- Closes one end of a prosthetic knee's axle, so that the bearing rings and the part between them stay pulled together.
- Datum: the outer face of the bearing's inner ring, which is 15 mm across with a 12 mm bore.
- The 12 mm axle ends 1.5 mm below that face. It has an M5 thread for a countersunk screw 12 mm long.
- A cover lies 3.2 mm above the face, with a 32 mm round recess. Cap and screw turn under it by 120 degrees and mustn't touch it.
- Endways load: up to 1,230 N if the wearer's whole weight leans sideways. The knee's radial load doesn't pass through here.
- Rain and sweat. Yearly need: 150.

There are only 3.2 mm under the cover, and an M5 countersunk head needs nearly all of that. The flange is 2.8 mm thick, which leaves 0.4 mm free. The countersink runs 2.85 mm deep, so it would break through a plain washer of that thickness. A 1 mm pilot on the underside gives it the missing metal, and also centres the cap in the ring's bore.

The pilot stops 0.5 mm short of the axle. The screw therefore clamps the ring and doesn't bottom on the axle's end.

At 16 mm the flange covers the ring's whole face. 1,230 N on about 63 mm² is 20 MPa, so hardening isn't needed. I turn it from 303 stainless, which cuts easily, and passivate it.

The model, in build123d:

```python
"""Axle cap."""

from build123d import *

CLEAR = {2: 2.4, 3: 3.4, 4: 4.5, 5: 5.5, 6: 6.6, 8: 9.0, 10: 11.0}
SINK = {3: 6.72, 5: 11.2, 6: 13.44}  # heads of ISO 10642
EDGE = 0.5
BEARING = (12, 22, 10)
AXLE_HEAD_D = 16
AXLE_CAP_T = 2.8
AXLE_CAP_PILOT = 1
ON = (Align.CENTER, Align.CENTER, Align.MIN)
Z = Vector(0, 0, 1)


def outline(corners):
    """A face through corners (u, v) or (u, v, radius)."""
    face = Face(Wire.make_polygon([c[:2] for c in corners]))
    for u, v, radius in (c for c in corners if len(c) > 2 and c[2]):
        face = face.fillet_2d(radius, [face.vertices().sort_by_distance((u, v, 0))[0]])
    return face


def lathed(corners):
    """The half section (radius, z) of a round piece."""
    return Plane.XZ * outline(corners)


def hole(at, along, d, depth):
    with Locations(Plane(at, z_dir=along)):
        Cylinder(d / 2, depth, align=ON, mode=Mode.SUBTRACT)


def countersink(at, along, d):
    with Locations(Plane(at, z_dir=along)):
        Cone(d / 2, 0, d / 2, align=ON, mode=Mode.SUBTRACT)


def solid_round(line):
    return lathed([(0, line[0][1]), *line, (0, line[-1][1])])


AXLE_R = BEARING[0] / 2 - 0.01
AXLE_CAP_LINE = [(AXLE_R - 0.05, -AXLE_CAP_PILOT), (AXLE_R - 0.05, 0), (AXLE_HEAD_D / 2, 0), (AXLE_HEAD_D / 2, AXLE_CAP_T - EDGE), (AXLE_HEAD_D / 2 - EDGE, AXLE_CAP_T)]

with BuildPart() as cap:
    revolve(solid_round(AXLE_CAP_LINE), Axis.Z)
    hole((0, 0, AXLE_CAP_T), -Z, CLEAR[5], AXLE_CAP_T + AXLE_CAP_PILOT)
    countersink((0, 0, AXLE_CAP_T), -Z, SINK[5])

result = cap.part
```
